A small pinion is needed for the fast end of a servo's gear train. It is fixed in a brass wheel that drives it, and turns the next wheel at 31:9. It runs at up to 7,040 rpm with 11 mN m at stall.

Heights from its lower end, z up, in mm:
- It turns on a fixed, hardened pin, 1.19 across. A post stands below it at z -0.05.
- The brass wheel's bore is 3.0 across, from z 0 to 1.6. The joint must not slip.
- The driven wheel has 31 teeth, module 0.3, 20°, shift -0.75, on a centre distance of 5.925. Its face lies between z 2.0 and 2.9.
- The next gear on the same pin starts at z 3.75 and rests on this one.

It gets grease once, at assembly. Quantity: 30,000 a year.

This pinion is gear, bearing and joint at once, so it is made of 42CrMo4 and hardened. It is turned from bar, drilled, reamed to 1.2 mm and hobbed over its whole length.

Nine teeth need a profile shift of at least 0.47 to escape undercutting. It gets 0.5, with tips shortened by 0.03 mm, for 3.54 mm outside. Between the tooth roots, 2.25 mm across, and the bore, 0.52 mm of steel remains. The tooth force is 11 mN m / 1.35 mm = 8 N.

For 1.6 mm at one end the teeth are turned down to 3.09 mm. Pressed into the 3.0 mm brass bore, these stumps cut their own grooves and can't slip.

The length of 3.7 mm reaches to 0.05 mm under the next gear, so the pinion's end face carries it and no spacer is needed.

The model, in build123d:

```python
"""First pinion, drawn upside down: the end for the brass wheel is on top, and z = 0 here is the brief's z 3.7."""

from collections import namedtuple
from math import acos, cos, degrees, pi, radians, sin, tan
from build123d import *

def polar(r, angle, centre=(0, 0)):
    return centre[0] + r * cos(radians(angle)), centre[1] + r * sin(radians(angle))


Gear = namedtuple("Gear", "module teeth shift topped thinned angle", defaults=(0, 0.015, 20))
FINE = 0.3
PINION_1 = Gear(FINE, 9, 0.5, 0.1)


def tip_d(gear):
    return gear.module * (gear.teeth + 2 + 2 * (gear.shift - gear.topped))


def tip_r(gear):
    return tip_d(gear) / 2


def root_d(gear):
    return gear.module * (gear.teeth - 2.5 + 2 * gear.shift)


END_PLAY = 0.05
BITE = 0.09
PIN_D = 1.2
WHEEL_1_Z = 2.05
HUB_1_H = 1.6
BORE_1_D = 3.0
PINION_B_Z = 5.8
PINION_1_L = PINION_B_Z - END_PLAY - WHEEL_1_Z
EDGE = 0.1  # broken edges of the gear blanks


def teeth(gear):
    """Outline of involute teeth, one of them centred on +X; their tips run just past the blank."""
    alpha = radians(gear.angle)
    base, root, tip = gear.module * gear.teeth / 2 * cos(alpha), root_d(gear) / 2, tip_r(gear) + 0.01
    start = max(base, root)
    flank = []
    for r in (start + (tip - start) * f for f in (0, 0.15, 0.4, 0.7, 1)):
        roll = acos(base / r)
        half = (pi / 2 + 2 * gear.shift * tan(alpha) - gear.thinned / gear.module) / gear.teeth + tan(alpha) - alpha - tan(roll) + roll
        flank.append((r, degrees(half)))
    pitch, foot = 360 / gear.teeth, flank[0][1]
    edges = []
    for at in (k * pitch for k in range(gear.teeth)):
        rise, fall = ([polar(r, at + side * half) for r, half in flank] for side in (-1, 1))
        edges += [Edge.make_spline(rise), Edge.make_three_point_arc(rise[-1], polar(tip, at), fall[-1]), Edge.make_spline(fall[::-1])]
        edges.append(Edge.make_three_point_arc(polar(root, at + foot), polar(root, at + pitch / 2), polar(root, at + pitch - foot)))
        if base > root:
            edges += [Edge.make_line(polar(root, at - foot), rise[0]), Edge.make_line(fall[0], polar(root, at + foot))]
    return Face(Wire(edges))


def pinion_blank(gear, length, bore_d, spigot_d, spigot_l, tight=BITE):
    """Spigot up. Where the teeth run through, their turned-down ends bite into the wheel."""
    r, s, b = tip_r(gear), (spigot_d + tight) / 2, bore_d / 2
    return [(b, 0), (r - EDGE, 0), (r, EDGE), (r, length - spigot_l), (s, length - spigot_l), (s, length - EDGE), (s - EDGE, length), (b, length)]


PINION_1_BLANK = pinion_blank(PINION_1, PINION_1_L, PIN_D, BORE_1_D, HUB_1_H)
blank = PINION_1_BLANK
gear = PINION_1
face = PINION_1_L

outline = teeth(gear)
with BuildPart() as part:
    with BuildSketch(Plane.XZ):
        Polygon(*blank, align=None)
    revolve(axis=Axis.Z)
    with BuildSketch():
        Circle(tip_r(gear) + 1)
        add(outline, mode=Mode.SUBTRACT)
    extrude(amount=face, mode=Mode.SUBTRACT)

result = part.part
```
